This plate closes the rear of an underwater housing and takes every cable and fitting through it. Angles are from the top.
- Flange behind it: 114.3 mm outside, 86 bore, face seal groove out to 100.9 diameter, six M3 threads on a 108 circle every 60 degrees from the top.
- Nine M10 fittings: one central, the others at 0, ±50, ±90, ±135 and 180 degrees. Heads are 18 in diameter, nuts 16 across flats, and each seals on a 10 x 2 O-ring under its head. The nuts must fit inside the flange's bore.
- A tail frame is screwed on from outside with six M3 screws on the 108 circle, at ±43, ±80 and ±155 degrees. It carries a thruster of 23 N, 101 mm aft.
- 1 MPa outside, fresh or salt water.
- 30 a year.

A flat disc with many holes suits laser-cut 6061 plate. The mill then sizes each port in line with its seal seat, so the O-ring is squeezed evenly.

I put the eight outer ports at radius 32. The closest pair, 40 degrees apart, then has 3.9 mm between heads, and the nuts' corners reach 41.2 inside the flange's 43. Each port is 10.2 with a seat 15.5 wide and 1.5 deep, which squeezes the 2 mm cord by 25%.

Thickness is 6 mm. A plain plate would see 1.25 x (43/6)² = 64 MPa over the 86 bore. At the central port 4.5 mm is left and the hole doubles the stress, to roughly 228 MPa against about 275 yield. That is close enough to need a proof test.

The tail frame's six holes are tapped right through. They lie outside the seal groove, so they can't leak.

The model, in FreeCAD:

```python
"""Rear cap. It seats on the flange at z = 0, with its outer face toward +z; x points to the top, where the angles start."""

import math
import FreeCAD as App
import Part
from FreeCAD import Vector

M3 = 3
M3_CLEAR = 3.4
CAP_SCREWS = 6
MAIN = dict(od=114.3, screw_r=54)
REAR_CAP_T = 6
PORT_D = 10.2
PORT_SEAL_D = 15.5
PORT_SEAL_DEPTH = 1.5
REAR_PORT_R = 32
REAR_PORTS = {"switch": 0, "tether": 50, "port": 90, "vent": 135, "tail": 180,
              "feed": -135, "starboard": -90, "lamp": -50, "depth": None}
TAIL_SCREW_ANGLES = (43, 80, 155)
SIDES = (1, -1)


def polar(r, angle):
    return r * math.cos(math.radians(angle)), r * math.sin(math.radians(angle))


def ring_of(r, angles, z=0):
    return [Vector(*polar(r, angle), z) for angle in angles]


def drill(shape, places, d, depth):
    return shape.cut([Part.makeCylinder(d / 2, depth, place - Vector(0, 0, depth)) for place in places])


def cap_holes(tube, z=0):
    return ring_of(tube["screw_r"], range(0, 360, 360 // CAP_SCREWS), z)


def rear_port(name, z=REAR_CAP_T):
    return Vector(0, 0, z) if REAR_PORTS[name] is None else Vector(*polar(REAR_PORT_R, REAR_PORTS[name]), z)


TAIL_HOLES = ring_of(MAIN["screw_r"], [s * a for s in SIDES for a in TAIL_SCREW_ANGLES], REAR_CAP_T)


def cut_ports(shape, places, depth):
    shape = drill(shape, places, PORT_D, depth)
    return drill(shape, places, PORT_SEAL_D, PORT_SEAL_DEPTH)


cap = Part.makeCylinder(MAIN["od"] / 2, REAR_CAP_T)
cap = drill(cap, cap_holes(MAIN, REAR_CAP_T), M3_CLEAR, REAR_CAP_T)
cap = drill(cap, TAIL_HOLES, M3, REAR_CAP_T)
cap = cut_ports(cap, [rear_port(name) for name in REAR_PORTS], REAR_CAP_T)

result = cap
Part.show(result)
```
